A screw actuator that swings a robot's track lever needs a housing for its screw and ram. From the gear case's face, a 35 mm bearing stands out by 3.9 mm; when the actuator pulls, this bearing pushes outward with up to 10.6 kN and must be held. The case offers four M5 clearance holes on a 46 mm circle. A nut of 31.5 mm diameter travels inside, between 100 and 256 mm from the face. The 28 mm ram leaves through a bush of 34 mm outside diameter and 25 mm length and a wiper of 36 × 5 mm. At the shortest stroke the ram's clevis comes to 338 mm. It works in mud and rain; twenty a year.

The pull on the bearing runs through this tube into four screws, 2.7 kN each. The M5 threads on the 46 mm circle need metal on both sides, so the tube is 60 mm outside and 32 mm inside, with 4.5 mm left either side of each thread, or 3 mm beside the bearing's recess.

A 35 mm recess, 3.9 mm deep, takes the bearing's ring on its shoulder. The ring's corner, 0.6 to 1 mm, leaves contact at worst only from 32 to 33 mm, at about 208 MPa; 6061-T6 yields at 240 MPa. The 32 mm bore leaves the nut 0.25 mm all round.

The tube ends at 335 mm, 3 mm short of the clevis, which puts the bush as far out as it can go and steadies the ram best. Bush and wiper sit in stepped bores at the mouth. The last 26 mm taper to 44 mm.

Drawn 6061-T6 tube is turned at both ends and tapped in a jig.

CAD program (CadQuery, mm):

```python
"""Actuator tube."""

from math import ceil
import cadquery as cq

PITCH = {3: 0.5, 4: 0.7, 5: 0.8, 6: 1, 8: 1.25, 10: 1.5, 12: 1.75, 16: 2}  # ISO 261 coarse
LEAD_IN = 0.5
BALL_BEARINGS = {"7000": (10, 26, 8), "7003": (17, 35, 10), "6004": (20, 42, 12), "6202": (15, 35, 11), "6804": (20, 32, 7), "6808": (40, 52, 7), "3202": (15, 35, 15.9)}  # ISO 15
GEAR_NEAR = 12
TUBE_PCD = 46
LEVER_TUBE = (60, 335)


def tap(body, pcd, count, start, m, depth):
    """A blind thread, and the core hole below it."""
    pitch = PITCH[m]
    core = round(m - pitch + 0.01, 1)
    spots = cq.Workplane("XY").polarArray(pcd / 2, start, 360, count)
    thread = spots.circle(m / 2).extrude(depth)
    core_hole = spots.circle(core / 2).extrude(depth + ceil(4 * pitch) / 2)
    return body.cut(thread).cut(core_hole)


def screw_tube(d, length, nose):
    proud = BALL_BEARINGS["3202"][2] - GEAR_NEAR
    tube = (
        cq.Workplane("XZ")
        .polyline([
            (35 / 2, LEAD_IN),
            (35 / 2 + LEAD_IN, 0),
            (d / 2 - LEAD_IN, 0),
            (d / 2, LEAD_IN),
            (d / 2, length - nose),
            (44 / 2, length),
            (36 / 2 + LEAD_IN, length),
            (36 / 2, length - LEAD_IN),
            (36 / 2, length - 5),
            (34 / 2, length - 5),
            (34 / 2, length - 30),
            (32 / 2, length - 30),
            (32 / 2, proud),
            (35 / 2, proud),
        ])
        .close()
        .revolve(360, (0, 0), (0, 1))
    )
    return tap(tube, TUBE_PCD, 4, 45, 5, 11)


result = screw_tube(*LEVER_TUBE, 26)
```
